Positions are in mm from the floor under a robotic mower's blade axis, with the nose toward −y and the right side at −x. This piece guards the front right corner when 9 kg meets a wall at 0.3 m/s, which is 0.4 J. It hangs under the tub's wing on 3.9 mm screws driven from below into bosses that end at z 77.5, at x/y −108/−167.5, −133/−142, −145/−119 and −148/−58; the wing's edge runs from −143.5/−149 to −159.5/−30. In front it meets a fascia along a seam from x −107 at z 40 to x −95 at z 93, and it ends at y −32. Above it, the lower edges of the covers begin at z 103.6. A castor swings within 51 mm of −102/−119, below z 62. It lives outdoors on wet grass, and 30,000 are made a year.

A corner that hits walls every day should bend and come back, so I choose unfilled PP with a 3.2 mm wall. Plain PP turns brittle in sunlight and near 0 °C, so the grade must be a UV-stabilised impact copolymer. The skirt runs from 40 to 93 mm above the floor and then leans inward up to 103 mm.

Four tabs, 2.5 mm thick, reach in under the wing. A flat tab alone would fold at its root, so ribs 2.2 mm thick stand below them; with the tab they are 6 mm deep at its tip and 14 to 16 mm at the skirt, where the bending is greatest. At their deepest they are well outside the castor's circle. The first tab widens into a shelf in the front corner.

The mould opens sideways, along the tabs and ribs, and the 5 mm screw holes lie across it, so a slide from below must form all four. A gap of 0.2 mm to the seam's middle is this piece's half of the joint. Three raised lines, 12 mm apart, run round the corner.

The part in FreeCAD (millimetres):

```python
"""Right bumper."""

import math
import FreeCAD as App
import Part
from FreeCAD import Vector

DRAFT = 0.6
WALL, HEAVY_WALL = 2.5, 3.2
SEAM = 0.4  # gap between two covers
BIG_HOLE = 4.6
SKIRT_Z, CREASE_Z, CHAMFER_Z = 40, 93, 103
SKIRT = [(70, -188), (176, -170, 46), (169, -20)]
CHAMFER_TOP = [(70, -188), (148, -160, 44), (163.5, -20)]
BUMPER_END, BUMPER_SLANT = (160, -32), 40  # the tip of its rear end, which slants forward from there
BUMPER_SEAM = [(107, SKIRT_Z), (95, CREASE_Z)]
SKIRT_RIBS = [(82, 101), (70, 118), (58, 132)]  # height, inner end
SKIRT_RIB_END = -148
DECK_Z = 78
BUMPER_SCREWS = [(108, -167.5), (133, -142), (145, -119), (148, -58)]
TAB_Z, TAB_HALF, TAB_RIB = DECK_Z - 0.5, 8, (2.2, 6, 16)  # top of the tabs under the wing; a rib's thickness, and its depth with the tab at the tip and at the skirt
ALONG_X = App.Placement(Vector(0, 0, 0), App.Rotation(Vector(1, 1, 1), 120)).toMatrix()  # x, y, z become y, z, x
FORWARD = App.Placement(Vector(0, 0, 0), App.Rotation(Vector(1, 0, 0), 90)).toMatrix()  # x, y, z become x, z, -y


def block(x0, y0, x1, y1, r=0):
    return [(x0, y0, r), (x1, y0, r), (x1, y1, r), (x0, y1, r)]


def polar(r, angle):
    return r * math.cos(math.radians(angle)), r * math.sin(math.radians(angle))


def turns(corners):
    """Each corner with its radius and the directions in which the outline comes and goes."""
    points = [Vector(c[0], c[1], 0) for c in corners]
    for k, c in enumerate(corners):
        come = (points[k] - points[k - 1]).normalize()
        go = (points[(k + 1) % len(points)] - points[k]).normalize()
        yield points[k], c[2] if len(c) > 2 else 0, come, go


def grown(corners, by):
    """The outline offset outward."""
    hand = math.copysign(1, sum(a[0] * b[1] - a[1] * b[0] for a, b in zip(corners, [*corners[1:], corners[0]])))
    out = []
    for point, r, come, go in turns(corners):
        point = point + (come + go).cross(Vector(0, 0, hand)) * (by / (1 + come.dot(go)))
        out.append((point.x, point.y, max(r + by * hand * math.copysign(1, come.cross(go).z), 0.1) if r else 0))
    return out


def outline(corners, z=0):
    """The lines and arcs of an outline, at height z."""
    arcs = []
    for point, r, come, go in turns(corners):
        point, half = point + Vector(0, 0, z), come.getAngle(go) / 2
        if r:
            middle = point + (go - come).normalize() * (r * (1 / math.cos(half) - 1))
            arcs.append((point - come * (r * math.tan(half)), middle, point + go * (r * math.tan(half))))
        else:
            arcs.append((point,))
    edges = []
    for this, following in zip(arcs, [*arcs[1:], arcs[0]]):
        if len(this) == 3:
            edges.append(Part.Arc(*this).toShape())
        edges.append(Part.makeLine(this[-1], following[0]))
    return edges


def drafted(shape, z0, z1, draft=DRAFT, true_at=None):
    """An outline extruded from z0 to z1. It narrows on the way, and has its stated size at z0 or at true_at."""
    slope = math.tan(math.radians(draft)) * math.copysign(1, z1 - z0)
    low, high = sorted((z0, z1))
    if not draft:
        return Part.Face(Part.Wire(outline(shape, low))).extrude(Vector(0, 0, high - low))
    by = [slope * ((z0 if true_at is None else true_at) - z) for z in (low, high)]
    lower, upper = outline(grown(shape, by[0]), low), outline(grown(shape, by[1]), high)
    faces = [Part.Face(Part.Wire(lower)), Part.Face(Part.Wire(upper))]
    for a, b in zip(lower, upper):
        a0, a1 = a.valueAt(a.FirstParameter), a.valueAt(a.LastParameter)
        b0, b1 = b.valueAt(b.FirstParameter), b.valueAt(b.LastParameter)
        if isinstance(a.Curve, Part.Circle):
            center = a.Curve.Center
            axis = (a0 - center).cross(a.tangentAt(a.FirstParameter))
            faces.append(Part.makeLine(a0, b0).revolve(center, axis, math.degrees(a.Length / a.Curve.Radius)))
        else:
            faces.append(Part.Face(Part.makePolygon([a0, a1, b1, b0, a0])))
    return Part.Solid(Part.Shell(faces))


def blended(*levels):
    """A ruled loft through (outline, height) levels."""
    return Part.makeLoft([Part.Wire(outline(corners, z)) for corners, z in levels], True, True)


def skirt(inside=0.0):
    """The left corner of the skirt (+x) as a solid, less a wall; with a wall, it is open above and below."""
    close = lambda half: [*half, (half[0][0], half[-1][1])]
    crease, top = grown(close(SKIRT), -inside), grown(close(CHAMFER_TOP), -0.6 * inside)
    levels = [(grown(crease, -1.2), SKIRT_Z - 20), (crease, CREASE_Z - 0.7 * inside), (top, CHAMFER_Z - 0.9 * inside), (top, CHAMFER_Z + 20)]
    return blended(*levels[:4 if inside else 3])


def beside_seam(by):
    """All that lies outboard of the slanted seam between fascia and bumper."""
    (x0, z0), (x1, z1) = BUMPER_SEAM
    x = lambda z: x0 + (x1 - x0) * (z - z0) / (z1 - z0) + by
    return drafted([(x(10), 10), (250, 10), (250, 140), (x(140), 140)], -100, 250, 0).transformed(FORWARD)


def behind_bumper():
    """All that lies behind the slanted end of the left bumper."""
    (x, y), (dx, dy) = BUMPER_END, polar(60, BUMPER_SLANT - 90)
    return drafted([(x, y), (x + dx, y + dy), (x + dx, y + 40), (x, y + 38)], 10, 140, 0)


def make_left_bumper():
    bumper = skirt()
    for z, start in SKIRT_RIBS:
        line = [*SKIRT, (SKIRT[0][0], SKIRT[-1][1])]
        lean = -1.2 * (CREASE_Z - z) / (CREASE_Z - SKIRT_Z + 20)
        bead = blended((grown(line, lean - 0.5), z - 3), (grown(line, lean + 1.1), z), (grown(line, lean - 0.5), z + 1.6))
        (x0, y0), (x1, y1, _) = SKIRT[:2]
        front = y0 + (y1 - y0) * (start - 3 - x0) / (x1 - x0) - lean  # the rib runs out into the skirt's front
        reach = drafted([(start - 9, front), (190, front + 1), (190, SKIRT_RIB_END - 4), (start - 9, SKIRT_RIB_END + 10)], z - 5, z + 5, 0)
        bumper = bumper.fuse(bead.common(reach)).removeSplitter()
    bumper = bumper.cut(skirt(HEAVY_WALL))

    # Ribbed tabs under the tub's wing; the first is a shelf that runs into the front corner
    rib, shallow, deep = TAB_RIB
    within = skirt(WALL / 2)
    for k, (x, y) in enumerate(BUMPER_SCREWS):
        start, end = x - 5.5, SKIRT[1][0] + 6
        along = lambda y0, y1, depth: drafted(block(y0, TAB_Z - depth, y1, TAB_Z, 0.5), start, end, -DRAFT, true_at=x).transformed(ALONG_X)
        taper = drafted([(start - 1, TAB_Z + 2), (start - 1, TAB_Z - shallow), (end - 12, TAB_Z - deep), (end + 1, TAB_Z - deep), (end + 1, TAB_Z + 2)], 0, 200, 0).transformed(FORWARD)
        ribs = [along(y0, y0 + rib, deep + 1).common(taper) for y0 in (y + TAB_HALF - rib, y - TAB_HALF)[:2 if k else 1]]
        tab = along(y - TAB_HALF - (0 if k else 12), y + TAB_HALF, WALL)
        bumper = bumper.fuse([piece.common(within) for piece in (tab, *ribs)]).removeSplitter()
    bumper = bumper.cut([Part.makeCylinder((BIG_HOLE + 0.4) / 2, 5, Vector(x, y, TAB_Z - 4)) for x, y in BUMPER_SCREWS])

    bumper = bumper.common(beside_seam(SEAM / 2))
    bumper = bumper.common(drafted(block(-250, SKIRT_Z, BUMPER_END[1], 130), 60, 200, 1, true_at=140).transformed(ALONG_X))
    return bumper.cut(behind_bumper()).removeSplitter()


result = make_left_bumper().mirror(Vector(0, 0, 0), Vector(1, 0, 0))
Part.show(result)
```
